The lid arm of a pocket lighter swings on this piece, which crosses the lighter's body. From the body's mid-thickness, the arm's slot runs from 1.55 to 4.65 mm on one side; the arm is 3 mm thick with a Ø1.25 hole, and Ø1.2 holes in line pass through the solid metal on both sides. The outer faces are ribbed, with the bottoms of the grooves 6.3 mm from mid-thickness, and nothing may stand out to catch a pocket. If the open lid is forced back, the arm loads the piece with 220 N. Output is 300 lighters a year with one each, and it must neither creep out nor rust from hand sweat.

At Ø1.2 the pin is small for its load. Double shear is 220 / (2 × 1.13) = 97 MPa, but bending across the slot reaches about 520 MPa. That calls for hardened steel, and sweat calls for stainless: 420, turned and hardened to 48 HRC.

The arm turns freely on the plain length with 0.05 mm of play. To stay put, the last 3 mm is knurled to Ø1.28 and bites into the Ø1.2 hole. The knurl sits at the end away from the slot, where the body is solid for almost 8 mm, so it never passes through the arm or the thin outer wall.

The pin is 12.4 mm long, so each end lies 0.1 mm below the bottoms of the grooves. The leading end has a 0.2 mm chamfer to find the arm's hole and the far wall.

The model, in CadQuery:

```python
"""Pivot pin, standing on its leading end: z = 0 lies 6.2 mm from the body's mid-thickness, on the slot's side.

It is hardened to bear the arm at its stop; its top end is knurled, and bites into the body on the side away from the slot.
"""

import cadquery as cq

LEAD_IN = 0.2
PIN_D = 1.2
PIN_LENGTH = 12.4
KNURL_D, KNURL_LENGTH = 1.28, 3  # the pin's knurl is drawn plain, over its crests

knurl = PIN_LENGTH - KNURL_LENGTH

result = (
    cq.Workplane("XY")
    .circle(PIN_D / 2)
    .extrude(PIN_LENGTH)
    .faces("<Z")
    .chamfer(LEAD_IN)
    .union(cq.Workplane("XY", origin=(0, 0, knurl)).circle(KNURL_D / 2).extrude(KNURL_LENGTH))
)
```
